A small motor inside a robot's elbow is drawn out through a window in a sloping cast pad, and this part closes the window between services. Measure a up the slope from the pad's foot, and b across it. The window runs from a = 23 to 90 and from b = 19 to 71, with one corner cut off between (67, 19) and (90, 42). M4 threads, 7 mm deep, are at (17, 60), (101, 63), (24, 12) and (58, 12). The pad's flat face is free from a = 9 to 109, where the casting's curves rise out of it, and ends at b = 77. The hatch bears no load but must keep out dust and weld spatter. It comes off only when the motor is changed. One per robot, 300 a year.

With no load to carry, a flat 2 mm sheet is enough. I choose 5052 aluminium: it is light, doesn't rust where a screwdriver scratches the paint, and is laser cut in one pass, holes included. It is then tumbled and painted.

The outline follows the window with about 5 mm of overlap at the narrowest places, which leaves a band for sealant all round. It is 95 mm long and 70 mm wide, and stops 1 mm inside the pad's edge at b = 76. Its slanted side runs beside the window's cut corner.

Four 4.5 mm holes match the threads. Screws M4 x 8 put 6 mm into the casting and don't reach the bottom of the thread.

The model, in FreeCAD:

```python
"""Motor hatch. x runs down the slope, so that x = -a and y = b; z = 0 lies on the pad."""

import FreeCAD as App
import Part
from FreeCAD import Vector

CLEAR = {4: 4.5}  # ISO 273

SHEET = 2
CORNER_RADIUS = 4
MOTOR_HATCH = [(-12, 6), (-12, 76), (-107, 76), (-107, 50), (-69, 14), (-69, 6)]
BACK_TAPS = [(-17, 60), (-101, 63), (-24, 12), (-58, 12)]


def make_flat(points, radius, thickness, spots, d):
    """A sheet with rounded corners and through holes."""
    rim = [Vector(x, y, 0) for x, y in points]
    piece = Part.Face(Part.makePolygon(rim + rim[:1])).extrude(Vector(0, 0, thickness))
    upright = [e for e in piece.Edges if e.BoundBox.ZLength > thickness / 2]
    piece = piece.makeFillet(radius, upright)
    holes = [Part.makeCylinder(d / 2, thickness + 1, Vector(x, y, -0.5)) for x, y in spots]
    return piece.cut(holes)


result = make_flat(MOTOR_HATCH, CORNER_RADIUS, SHEET, BACK_TAPS, CLEAR[4])
Part.show(result)
```
